Solder wire of 0.5 to 1.2 mm is pushed through a tube by two wheels that pinch it. This is the driven one, with its shaft. Distances run from the outer face of the housing wall.

- The wall is 10 mm thick and filled by two 685 bearings (5 × 11 × 5 mm, inner ring 6.9 mm outside).
- Behind the wall sits a gear 7 mm long, with a 5.03 mm bore and a flat 2 mm from its centre.
- The wire runs 10.5 mm in front of the wall. The opposite wheel is 18 mm in diameter, and its axis is 18 mm away when the two touch.
- Pinch force is up to 28 N; push on the wire is up to 29 N.
- The shaft turns at up to 320° a second and must give at least 40 mm/s.
- Flux residue is always present, and the grip must last.
- 600 needed yearly.

The axes are 18 mm apart and the other wheel is 18 mm across, so this one is 18 mm too. At 320° a second that feeds 50 mm/s.

Wheel and shaft are turned in one piece, which keeps the rim true to the bearings. Stainless 420 resists flux and can be hardened: the knurled rim is hardened by induction, and the 5 mm journal is ground afterwards. The rim is 8 mm wide, centred on the wire.

A 6.8 mm neck joins rim and journal. Its shoulder bears on the inner ring, which is 6.9 mm outside, and stays off the rest of the bearing. Behind the wall a 7 mm long flat drives the gear.

The wheel overhangs. Pinch and push combine to 40 N, 13 mm from the middle of the outer bearing, so the 5 mm journal sees 40 × 13 / 12.3 mm³ = 42 N/mm².

The model, in CadQuery:

```python
"""Feed wheel. z runs along the shaft toward the rim; the outer face of the housing wall lies at z = 13."""

import cadquery as cq

LEAD_IN = 0.3
BEARING_685 = (5, 11, 5, 6.9)
BODY_XS = (-5, 3, 13)
WHEEL_D = 18
WIRE_X = 23.5
GEAR_W = 6
GEAR_HUB_D = 6.8
GEAR_FLAT = 2


def pair(distance, middle=0):
    return middle - distance / 2, middle + distance / 2


KNURL, JOURNAL = pair(8, WIRE_X), (BODY_XS[1] - GEAR_W - 1, BODY_XS[2])

wheel = (
    cq.Workplane("XZ")
    .moveTo(0, JOURNAL[0])
    .lineTo(BEARING_685[0] / 2 - LEAD_IN, JOURNAL[0])
    .lineTo(BEARING_685[0] / 2, JOURNAL[0] + LEAD_IN)
    .lineTo(BEARING_685[0] / 2, JOURNAL[1])
    .lineTo(GEAR_HUB_D / 2, JOURNAL[1])
    .lineTo(GEAR_HUB_D / 2, KNURL[0])
    .lineTo(WHEEL_D / 2, KNURL[0])
    .lineTo(WHEEL_D / 2, KNURL[1] - LEAD_IN)
    .lineTo(WHEEL_D / 2 - LEAD_IN, KNURL[1])
    .lineTo(0, KNURL[1])
    .close()
    .revolve(360, (0, 0, 0), (0, 1, 0))
)

flat = cq.Workplane("XY", origin=(GEAR_FLAT, 0, JOURNAL[0])).box(
    BEARING_685[0] - GEAR_FLAT,
    BEARING_685[0],
    BODY_XS[1] - JOURNAL[0],
    centered=(False, True, False),
)

result = wheel.cut(flat)
```
